A worm gear lifts the arm of a sewer robot. This shaft takes the torque from the gear segment inside a sealed housing to two arm links outside it. Distances are from the robot's middle plane.

- Bushes: bronze, bore 25.00 mm, from 22 to 31.9 mm on both sides; the first 1.2 mm is a cone by which an O-ring can enter. They are the only bearings, and water must be kept out there.
- Gear segment: bore 24.99 mm, from 8.8 mm on the far side to 16.5 mm on the near side, with a keyway for an 8 × 7 key. It slides on from one end. The housing holds it endways, with 0.2 mm of play at each end.
- Links: 12 mm thick, inner faces at 32 mm on both sides, each with a 25 mm centring recess 2 mm deep.
- Segment and keyway point straight up when the links point forward and 20 degrees above level.
- 60 Nm rated, 85 Nm peak, reversing; swing of 60 degrees. Play shows at the cutter.
- Sewage outside, grease inside.
- 40 a year.

The segment must slide over one end, so the shaft keeps one diameter, 24.97 mm, all along. That gives 0.03 mm of play in the bushes. It is 68 mm long and reaches 2 mm into each link to centre it. I turn it from 316 stainless, since its ends stand in sewage.

Two O-ring grooves, 2 mm wide and 22.6 mm at the bottom, lie 30.4 mm from the middle, inside the bushes, so the bushes serve as sealing bores. The rings are 1.5 mm thick. Right behind the entry cones, 24.5 mm from the middle, rings would keep sewage out of the housing but not out of the bearings: the whole running length of each bush, from 25.8 to 31.9 mm, would lie outside its ring. At the outer ends of the bushes, only the last 0.5 mm does. The grooves lie over the holes in the shaft's ends. Dowels of 5 mm, or M3 threads at a radius of 9.5 mm, would leave 0.3 mm of wall under them; dowels of 4 mm and M3 threads at a radius of 9 mm leave 0.8 mm. I ask the links' designer for dowel holes and screw holes to match.

The key carries 85 / 0.0125 = 6.8 kN at peak. A 25 mm key has 17 mm of straight flank and bears on 3.5 mm of height in the shaft, which makes 114 MPa.

Screws alone would let the links creep under reversing load. Each end therefore has four 4 mm dowels at a radius of 8.5 mm. Half the peak torque gives 42.5 / (4 × 0.0085) = 1,250 N each, or 100 MPa in shear. A central M6 and three M3 threads only hold the link on. The link lies 70 degrees round from the key.

The model, in CadQuery:

```python
"""Hub shaft. Its z runs to the near side from the robot's middle plane, and its key lies on +x."""

from math import cos, radians, sin
import cadquery as cq

SIDES = (-1, 1)


def polar(r, angle):
    return r * cos(radians(angle)), r * sin(radians(angle))


PITCH = {3: 0.5, 6: 1}
CLOSE = 0.03
LINK_ANGLE = 4.5
LIFT_RANGE = (-10, 50)  # of the links, from level
ARM_Y = 30  # half the width of the housing
HUB_SHAFT_D = 25
HUB_KEY = (8, 25)
SECTOR_W = 20
WORM_Y = -6.5
SECTOR_HUB = 15.3
LOWER_Y = 32
LINK_PILOT = 2
HUB_BOLTS = [polar(9, a) for a in (-75, 45, 165)]
HUB_DOWELS, HUB_DOWEL = [polar(8.5, a) for a in (-42, 132, 2, 225)], (4, 10)  # in this shaft all of them lie in blind holes


def tapped(body, places, d, depth):
    """A thread; in a blind hole the tap drill goes two pitches deeper."""
    pitch = PITCH[d]
    return (
        body.pushPoints(places).hole(d, depth)
        .pushPoints(places).hole(round(d - pitch, 1), depth + 2 * pitch)
    )


def key_seat(d, z, key):
    """DIN 6885 seat on the +x side of a shaft, its middle at z."""
    width, length = key
    return (
        cq.Workplane("YZ", origin=(key_floor(d, key), 0, z))
        .slot2D(length, width, 90)
        .extrude(width)
    )


def key_height(key):
    return min(key[0], 7)


def key_floor(d, key):
    return d / 2 - 0.6 * key_height(key)


SECTOR_TURN = 90 + sum(LIFT_RANGE) / 2 - LINK_ANGLE  # the sector's middle and its key point up at half lift
LINK_TURN = 180 - LINK_ANGLE - SECTOR_TURN  # from the key to the links
HUB_KEY_Z = -WORM_Y + (SECTOR_W / 2 - SECTOR_HUB) / 2
HUB_SEALS = [side * (ARM_Y + 0.4) - 1 for side in (1, -1)]  # at the outer ends of the bushes, to keep sewage out of them

d, end = HUB_SHAFT_D - CLOSE, LOWER_Y + LINK_PILOT
shaft = cq.Workplane("XY").cylinder(2 * end, d / 2).faces("|Z").edges().chamfer(0.5)
for z in HUB_SEALS:
    groove = cq.Workplane("XY", origin=(0, 0, z)).circle(HUB_SHAFT_D / 2 + 1).circle(22.6 / 2).extrude(2)
    shaft = shaft.cut(groove)
shaft = shaft.cut(key_seat(HUB_SHAFT_D, HUB_KEY_Z, HUB_KEY))

for side in SIDES:
    link = cq.Plane(origin=(0, 0, side * end), xDir=(*polar(1, LINK_TURN), 0), normal=(0, 0, side))
    shaft = shaft.copyWorkplane(cq.Workplane(link))
    shaft = tapped(shaft, [(0, 0)], 6, 13)
    shaft = tapped(shaft, HUB_BOLTS, 3, 6.3)
    shaft = shaft.pushPoints(HUB_DOWELS).hole(HUB_DOWEL[0], HUB_DOWEL[1] / 2 + 0.5)

result = shaft
```
